- Job: give a bought swivel castor a seat under the frame of a 300 kg instrument table.
- Datum: the swivel axis, with z = 0 at the top of the castor's plate.
- Castor: plate 100 x 80 mm and 4 mm thick, four M8 x 12 bolts on 80 x 60 mm. The wheel trails 40 mm behind the axis, in any direction.
- Frame: two 6 mm square steel bars run in y under a beam, centred at x = ±51, with their undersides at z = 8. They reach from y = −53 to y = 33. The beam's inner face is at y = 40.
- Bolts go in from below; no nut can be reached above.
- Load: the table may roll on two opposite castors, 300 × 9.81 / 2 = 1.47 kN each.
- Quantity: 400 a year, used indoors.

A flat plate is enough here, laser cut from 8 mm S235 and welded to the two bars. Its 8 mm fills the height between castor and bars, and gives each M8 bolt more than six turns of thread, so no nuts are needed.

The worst bending comes when the wheel trails toward one bar. That bar takes 1.47 × (51 + 40) / 102 = 1.31 kN. At mid-pad, 1.31 kN × 51 mm on a section of 80 x 8 mm gives 78 MPa, a third of the steel's yield.

The pad is 108 mm long, which brings its ends flush with the bars' outer faces. At 100 mm, like the castor's plate, it would cover only 2 mm of each bar. The threads end 4 mm short of the bars, clear of the welds. The 80 mm width matches the castor and ends flush with the beam's inner face.

The four holes are drilled and tapped after welding, so heat cannot pull their pattern out of place.

CAD program (FreeCAD, mm):

```python
"""Castor pad."""

import FreeCAD as App
import Part
from FreeCAD import Vector

CASTOR_PLATE_W = 80
CASTOR_BOLT, CASTOR_BOLT_L, CASTOR_BOLT_W = 8, 80, 60
CASTOR_PAD_L, CASTOR_PAD_T = 108, 8  # longer than the castor's plate, so that its threads stay clear of the welds

pad = Part.makeBox(CASTOR_PAD_L, CASTOR_PLATE_W, CASTOR_PAD_T,
                   Vector(-CASTOR_PAD_L / 2, -CASTOR_PLATE_W / 2, 0))
holes = [
    Part.makeCylinder(CASTOR_BOLT / 2, CASTOR_PAD_T + 2, Vector(x, y, -1))
    for x in (-CASTOR_BOLT_L / 2, CASTOR_BOLT_L / 2)
    for y in (-CASTOR_BOLT_W / 2, CASTOR_BOLT_W / 2)
]
pad = pad.cut(holes)

result = pad
Part.show(result)
```
